- Lid of an equipment tower; all outside cables and the vacuum tube plug into it from above.
- Datum: centre of the tower's top, 86 mm in x and 108 mm in y.
- Support: cover lips along both 86 mm sides, M3 nuts at x ±34, y ±49.
- Round motor connector, mounted from below, at (22, -26.5): 28.6 mm shell, four M3 screws on a 27 mm square.
- D-subs along x, mounted from above: 15-way at (16, 31), posts 33.3 mm apart; 9-way at (20, 12), posts 25 mm apart.
- Supply connector along y at (-15, -8.5): body 26.9 x 10.4 mm, posts 33.3 mm apart.
- Vacuum inlet at (-17, 24): M14 thread with two flats 13 mm apart, nut tightened from above.
- Three earth wires, each on its own 3 mm stud.
- 200 a year.

Everything here is a hole in a flat plate, so I cut it on the laser from 304 stainless and polish it. It is 1.5 mm thick, because people push plugs into it and it rests on its edges only.

The round connector gets a 29.2 mm hole, 0.3 mm a side over its shell. Each D-sub opening joins its two post holes in one cut. The supply connector has separate post holes, which are drilled.

The vacuum inlet would turn with its nut in a round hole. Its opening therefore has two flats 13.2 mm apart that hold it, and no second spanner is needed inside the tower.

Three 3 mm holes take pressed-in earth studs, one for each wire, so loosening one wire never frees another. With the inlet's nut and the four corner screws out, the whole plate lifts off with its connectors wired.

CAD program (FreeCAD, mm):

```python
"""Connector plate. The brief's datum, the centre of the tower's top, lies here at (-223, 0, 135); the axes run the same way."""

import math
import FreeCAD as App
import Part
from FreeCAD import Vector

CLEAR = {2: 2.4, 2.5: 2.9, 3: 3.4, 4: 4.5}
SHEET, PANEL = 1, 1.5                          # covers, load-bearing sheet; inside bend radii equal the thickness
HALF_W = 53
TOWER_X, TOWER_Y, TOWER_Z = (-266, -180), HALF_W + SHEET, 135
LID_SCREWS = [(x, s * 49) for x in (-257, -189) for s in (-1, 1)]
STUD_D = 3
LID_EARTHS = {"inlet": ((-226, -38), 90), "motor": ((-225, 20), -90), "frame": ((-206, -1), 0)}   # a stud for each earth wire, and its tag's turn
ROUND_AT = (-201, -26.5)
ROUND_D = 28.6
ROUND_PITCH = 27
ROUND_SCREWS = [(i * ROUND_PITCH / 2, j * ROUND_PITCH / 2) for i in (-1, 1) for j in (-1, 1)]
DSUBS = {"encoder": ((-207, 31), 0, 33.3), "data": ((-203, 12), 0, 25), "supply": ((-238, -8.5), 90, 33.3)}   # centre, angle, posts of IEC 60807-3
DSUB_CUTS, DSUB_CUT_W, DSUB_CUT_R = {"encoder": 30.5, "data": 22.2}, 13, 2.1   # front-mount cut-outs of IEC 60807-3, shells A and E
DSUB_HOLE_D = 3.1
SUPPLY_CUT = (27.5, 11)
INLET = (-240, 24)
INLET_D = 14
INLET_KEY_W, INLET_PLAY = 13, 0.2              # two flats on its thread hold it in the plate
PZ = Vector(0, 0, 1)
NZ = Vector(0, 0, -1)


def polar(r, angle):
    return r * math.cos(math.radians(angle)), r * math.sin(math.radians(angle))


def ring(pcd, count, start=0):
    return [polar(pcd / 2, start + 360 * k / count) for k in range(count)]


def level(points, z, about=(0, 0)):
    return [Vector(about[0] + x, about[1] + y, z) for x, y in points]


def drill(points, way, d, depth):
    """Holes from points along way."""
    return [Part.makeCylinder(d / 2, depth, p, way) for p in points]


def round_corners(solid, r):
    """Fillet the upright edges."""
    return solid.makeFillet(r, [e for e in solid.Edges if e.BoundBox.ZLength > PANEL / 2])


def patch(x0, x1, y0, y1, r, z=0):
    return round_corners(Part.makeBox(x1 - x0, y1 - y0, PANEL, Vector(x0, y0, z)), r)


LID_Z = TOWER_Z - PANEL


def dsub_place(name, z=0):
    (x, y), angle, _ = DSUBS[name]
    return App.Placement(Vector(x, y, z), App.Rotation(PZ, angle))


def dsub_posts(name):
    (x, y), angle, span = DSUBS[name]
    return [(x + dx, y + dy) for dx, dy in ring(span, 2, angle)]


def d_shape(length, width, r):
    """The outline of a D-sub, its length taken over the rounded corners."""
    low = length / 2 + r * (1 / math.tan(math.radians(40)) - 1)
    high = low - width / math.tan(math.radians(80))
    h = width / 2
    corners = [Vector(-low, -h, 0), Vector(low, -h, 0), Vector(high, h, 0), Vector(-high, h, 0)]
    face = Part.Face(Part.makePolygon(corners + corners[:1]))
    return round_corners(face.extrude(PZ * PANEL), r)


def slot(span, d):
    a, r = span / 2, d / 2
    outline = Part.Wire([
        Part.LineSegment(Vector(-a, -r, 0), Vector(a, -r, 0)).toShape(),
        Part.Arc(Vector(a, -r, 0), Vector(a + r, 0, 0), Vector(a, r, 0)).toShape(),
        Part.LineSegment(Vector(a, r, 0), Vector(-a, r, 0)).toShape(),
        Part.Arc(Vector(-a, r, 0), Vector(-a - r, 0, 0), Vector(-a, -r, 0)).toShape(),
    ])
    return Part.Face(outline).extrude(PZ * PANEL)


def inlet_section(play=0.0):
    x, y = INLET
    width = INLET_KEY_W + play
    thread = Part.makeCylinder((INLET_D + play) / 2, PANEL, Vector(x, y, LID_Z))
    return thread.common(Part.makeBox(width, 2 * INLET_D, PANEL, Vector(x - width / 2, y - INLET_D, LID_Z)))


def lid_blank():
    blank = patch(*TOWER_X, -TOWER_Y, TOWER_Y, 1, LID_Z)
    cuts = drill(level([ROUND_AT], TOWER_Z), NZ, ROUND_D + 0.6, PANEL)
    cuts += drill(level(ROUND_SCREWS, TOWER_Z, ROUND_AT), NZ, CLEAR[3], PANEL)
    cuts += drill(level(LID_SCREWS, TOWER_Z), NZ, CLEAR[3], PANEL)
    cuts.append(inlet_section(INLET_PLAY))
    for name, length in DSUB_CUTS.items():
        place = dsub_place(name, LID_Z).toMatrix()
        cuts.append(d_shape(length, DSUB_CUT_W, DSUB_CUT_R).transformed(place))
        cuts.append(slot(DSUBS[name][2], DSUB_HOLE_D).transformed(place))
    length, width = SUPPLY_CUT
    supply = patch(-length / 2, length / 2, -width / 2, width / 2, 2)
    cuts.append(supply.transformed(dsub_place("supply", LID_Z).toMatrix()))
    for tool in cuts:
        blank = blank.cut(tool)
    return blank


LID_STUDS = [point for point, _ in LID_EARTHS.values()]

plate = lid_blank()
for hole in drill(level(dsub_posts("supply"), TOWER_Z), NZ, DSUB_HOLE_D, PANEL):
    plate = plate.cut(hole)
for hole in drill(level(LID_STUDS, TOWER_Z), NZ, STUD_D, PANEL):
    plate = plate.cut(hole)

result = plate
Part.show(result)
```
